- Sets the places of sixteen magnets while they are glued on a motor's rotor, and stays in.
- The magnets lie in two rows of eight, end to end, inner radius 47 mm, outer 51 mm. They are 34.5 mm wide with parallel sides.
- The rows must be offset by 7.5° to each other, 3.75° either way from the middle.
- The core has a rib 96 mm across and 2 mm wide between the rows; elsewhere it is 94 mm.
- Glass tape is wound over the magnets at 102 mm diameter, and nothing may stand above them.
- The magnets aren't yet magnetised when glued, so they push only lightly.
- Service: 100 °C, 3000 rpm.
- 10,000 a year.

A gluing jig would have to be set and cleaned for every rotor. A moulded part that stays in carries pitch and offset in its own shape, and the volume pays for the mould.

It is a ring 2 mm wide on the core's rib, 96.1 mm inside and 101 mm outside, so it lies 0.5 mm below the tape. Eight fingers stand out 8 mm to each side, one in each gap between magnets. The two sets are turned by 7.5° to each other.

The magnets' sides are parallel, so the gaps widen outward. The fingers follow: 2.3 mm wide at the bottom and 4.0 mm at the top, with 0.1 mm of play to each magnet. They need guide only the first part of a magnet's length.

Glass-filled PBT keeps its size at 100 °C. The fingers taper by 1° to leave the mould, which parts at one face of the ring.

The part in CadQuery (millimetres):

```python
"""Magnet cage. A ring on the core's rib, with a finger in each gap of both rows: it sets the magnets' pitch and skew. They are glued on dead, and magnetised after balancing."""

import math
import cadquery as cq

CORE_RIB_D = 96
CORE_RIB_W = 2
POLES = 8
MAGNET_W = 34.5
SKEW = 7.5
CAGE_D, CAGE_FINGER_L, CAGE_PLAY = 101, 8, 0.1

inner, outer, half_pole = CORE_RIB_D / 2 + CAGE_PLAY, CAGE_D / 2 - 0.3, math.pi / POLES
side = lambda r: (r * math.sin(half_pole) - MAGNET_W / 2 - CAGE_PLAY) / math.cos(half_pole)
finger = (
    cq.Workplane("XY")
    .polyline([(inner, -side(inner)), (outer, -side(outer)), (outer, side(outer)), (inner, side(inner))])
    .close()
    .extrude(CORE_RIB_W / 2 + CAGE_FINGER_L, taper=1)
)
cage = (
    cq.Workplane("XY", origin=(0, 0, -CORE_RIB_W / 2))
    .circle(CAGE_D / 2)
    .circle((CORE_RIB_D + CAGE_PLAY) / 2)
    .extrude(CORE_RIB_W)
)
for i in range(POLES):
    upper = finger.rotate((0, 0, 0), (0, 0, 1), 180 / POLES + SKEW / 2 + i * 360 / POLES)
    lower = upper.rotate((0, 0, 0), (1, 0, 0), 180)
    cage = cage.union(upper).union(lower)

result = cage
```
